Under a survey drone's camera bay, a removable cover 1.5 mm thick must seal against spray, and this piece gives it a seat inside the 1.5 mm fuselage shell. Measured aft from the nose, the opening runs from y 706 to 850 with 14 mm corners and reaches up the flanks to z 203 in front and 214 behind; the keel lies at z 163, 170 and 185 at y 620, 760 and 900, where the half widths are 120, 106 and 82, and frames stand at y 692 and 864. The cover's M3 screws, each on a nylon sealing washer, sit at x ±52, y 724 and 832, its foam tape is 7 mm wide and 1.7 mm thick, and a camera 130 mm across by 80 long on a plate 84 by 110 must pass through centred at y 778; we need 150 a year.

The seat follows a doubly curved belly and carries four thread bosses, so I sinter it in PA12 as one closed ring. No tool is needed for 150 a year, and there is no joint for water to find.

It reaches 10 mm outside the opening, where it is bonded to the shell, and stays clear of both frames. Inside, the lip is 11 mm wide and steps down to 2.7 mm under the outer surface. With the cover flush, the tape has 1.2 mm and is squeezed by 29%; screwed down onto the bosses, it has 1.1 mm and is squeezed by 35%.

The bosses are 8 mm across and bored 4 mm for M3 inserts. They rise to 1.6 mm under the surface, so the cover lands on them and the screws can't crush the tape. The lip widens only around the bosses. Lengthwise it leaves 122 mm for the 110 mm plate, and the camera passes between the bosses.

The part in FreeCAD (millimetres):

```python
"""Belly coaming."""

import math

import FreeCAD as App
import Part
from FreeCAD import Vector

SHELL = 1.5
BOND = 0.15
DRAFT = 1.5
NOSE_Z, SHAFT_Z, TAIL_END = 243, 249, 1640
FUSELAGE = (
    (0, 9, 234, NOSE_Z, 252, 2, 2),
    (15, 20, 227, NOSE_Z, 262, 2, 2),
    (50, 40, 214, NOSE_Z, 285, 2, 2.1),
    (115, 67, 194, 244, 317, 2.1, 2.3),
    (210, 95, 176, 247, 352, 2.2, 2.6),
    (330, 115, 164, 252, 377, 2.3, 2.9),
    (470, 123, 161, 258, 387, 2.4, 3),
    (620, 120, 163, 263, 382, 2.4, 3),
    (760, 106, 170, 265, 369, 2.3, 2.8),
    (900, 82, 185, 264, 348, 2.2, 2.5),
    (1040, 58, 202, 261, 326, 2.1, 2.2),
    (1180, 45, 210, 256, 307, 2, 2),
    (1340, 39, 212, 252, 295, 2, 2),
    (1500, 37, 212, 250, 288, 2, 2),
    (1600, 36, 213, SHAFT_Z, 285, 2, 2),
    (TAIL_END, 36, 213, SHAFT_Z, 285, 2, 2),
)
BELLY = ((706, 203), (706, 130), (850, 130), (850, 214))  # the hatch's opening in side view
HATCH_CORNER = 14
LIP_OUT, LIP_IN, LIP_SEAT, LIP_BACK = 10, 11, 2.7, 5
BELLY_SCREWS = ((52, 724), (-52, 724), (52, 832), (-52, 832))


def between(rows, at):
    """The row at that station, on curves that pass through the given rows and never overshoot them."""
    k = min(max(sum(r[0] <= at for r in rows) - 1, 0), len(rows) - 2)

    def rate(i, c):
        return (rows[i + 1][c] - rows[i][c]) / (rows[i + 1][0] - rows[i][0])

    def slope(i, c):
        if i in (0, len(rows) - 1):
            return rate(min(i, len(rows) - 2), c)
        p, q, a, b = rate(i - 1, c), rate(i, c), rows[i][0] - rows[i - 1][0], rows[i + 1][0] - rows[i][0]
        return 3 * (a + b) / ((a + 2 * b) / p + (2 * a + b) / q) if p * q > 0 else 0

    h = rows[k + 1][0] - rows[k][0]
    t = (at - rows[k][0]) / h
    return [at] + [(1 + 2 * t) * (1 - t) ** 2 * rows[k][c] + t * (1 - t) ** 2 * h * slope(k, c) + t * t * (3 - 2 * t) * rows[k + 1][c] + t * t * (t - 1) * h * slope(k + 1, c) for c in range(1, len(rows[0]))]


def hull_point(rows, y, turn):
    """A point on the port side of a body, from the keel (turn -90) to the crown (turn 90)."""
    _, half, keel, widest, crown, above, below = between(rows, y)
    c, s = math.cos(math.radians(turn)), math.sin(math.radians(turn))
    n, high = (above, crown - widest) if s > 0 else (below, widest - keel)
    r = (abs(c) ** n + abs(s) ** n) ** (-1 / n)
    return Vector(half * r * c, y, widest + r * s * (high - math.tan(math.radians(DRAFT)) * half * r * c))


def spline(points, start, end):
    """The cubic spline that passes the points at parameters 0, 1, 2..., with the given end derivatives."""
    last = len(points) - 1
    second, second_last = points[0] + start * (1 / 3), points[-1] - end * (1 / 3)
    poles = [p * 12 for p in points[1:-1]]
    poles[0] = poles[0] - second * 3
    poles[-1] = poles[-1] - second_last * 3
    diagonal = [7.0] + [8.0] * (last - 3) + [7.0]
    for i in range(1, last - 1):
        factor = 2 / diagonal[i - 1]
        diagonal[i] -= 2 * factor
        poles[i] = poles[i] - poles[i - 1] * factor
    poles[-1] = poles[-1] * (1 / diagonal[-1])
    for i in range(last - 3, -1, -1):
        poles[i] = (poles[i] - poles[i + 1] * 2) * (1 / diagonal[i])
    curve = Part.BSplineCurve()
    curve.buildFromPolesMultsKnots(
        [points[0], second] + poles + [second_last, points[-1]],
        [4] + [1] * (last - 1) + [4],
        [float(k) for k in range(last + 1)],
        False,
        3,
    )
    return curve.toShape()


def hull_section(rows, y, inset):
    points = []
    for turn in range(-90, 91, 15):
        spot = hull_point(rows, y, turn)
        normal = (hull_point(rows, y + 0.01, turn) - spot).cross(hull_point(rows, y, turn + 0.01) - hull_point(rows, y, turn - 0.01))
        normal.normalize()
        spot = spot - Vector(normal.x, 0, normal.z) * (inset / (1 - normal.y**2))
        points.append(Vector(0 if abs(turn) == 90 else spot.x, y, spot.z))
    lean, step = math.tan(math.radians(DRAFT)), points[6].x * math.pi / 12

    def flank(side):
        return spline([Vector(side * p.x, y, p.z) for p in points], Vector(side, 0, lean) * step, Vector(-side, 0, lean) * step)

    return Part.Wire([flank(1), flank(-1)])


def hull(rows, inset=0.0):
    """The body through rows, inset under its skin."""
    spans = [(a[0], b[0], max(2, round((b[0] - a[0]) / 80))) for a, b in zip(rows, rows[1:])]
    stations = [first + (last - first) * k / count for first, last, count in spans for k in range(count)] + [rows[-1][0]]
    return Part.makeLoft([hull_section(rows, y, inset) for y in stations], True, False, False, 8)


def side_prism(corners, radius, grow=0.0):
    """An outline in side view, drawn right across the aircraft."""
    points = [Vector(-200, y, z) for y, z in corners]
    outline = Part.Face(Part.makePolygon(points + points[:1]))
    if grow:
        outline = outline.makeOffset2D(grow, 2)
    prism = outline.extrude(Vector(400, 0, 0))
    return prism.makeFillet(radius + grow, [e for e in prism.Edges if e.BoundBox.XLength > 399])


def on_belly(solid, x, y):
    """Where a line from below meets a solid, with z along the outward normal."""
    inner = solid.common(Part.makeLine(Vector(x, y, 0), Vector(x, y, 250)))
    spot = min((v.Point for v in inner.Vertexes), key=lambda p: p.z)
    face = min(solid.Faces, key=lambda f: f.distToShape(Part.Vertex(spot))[0])
    normal = face.normalAt(*face.Surface.parameter(spot))
    if normal.z > 0:
        normal = normal * -1
    x_dir = Vector(1, 0, 0) - normal * normal.x
    x_dir.normalize()
    return App.Placement(spot, App.Rotation(x_dir, normal.cross(x_dir), normal, "ZXY"))


def coaming(corners):
    """The lip under a hatch seam: bonded to the shell, stepped down for the gasket, with a boss under each screw.."""
    skin = hull(FUSELAGE)
    seats, insert_d = [on_belly(skin, x, y).toMatrix() for x, y in BELLY_SCREWS], 4
    outside, opening, inside = (side_prism(corners, HATCH_CORNER, grow) for grow in (LIP_OUT, 0, -LIP_IN))

    block = Part.makeBox(insert_d + 10, 16, 30, Vector(-(insert_d + 10) / 2, -8, -15))
    mouth = inside.cut([block.transformed(seat) for seat in seats])

    boss = Part.makeCylinder(insert_d, 10, Vector(0, 0, -10))
    under_skin = hull(FUSELAGE, SHELL + 0.1)
    bosses = [boss.transformed(seat).common(under_skin) for seat in seats]

    lip = outside.cut(mouth)
    lip = lip.common(hull(FUSELAGE, SHELL + BOND))
    lip = lip.cut(hull(FUSELAGE, LIP_BACK))
    lip = lip.cut(opening.cut(hull(FUSELAGE, LIP_SEAT)))
    lip = lip.fuse(bosses).removeSplitter()
    bore = Part.makeCylinder(insert_d / 2, 24, Vector(0, 0, -12))
    return lip.cut([bore.transformed(seat) for seat in seats])


result = coaming(BELLY)
Part.show(result)
```
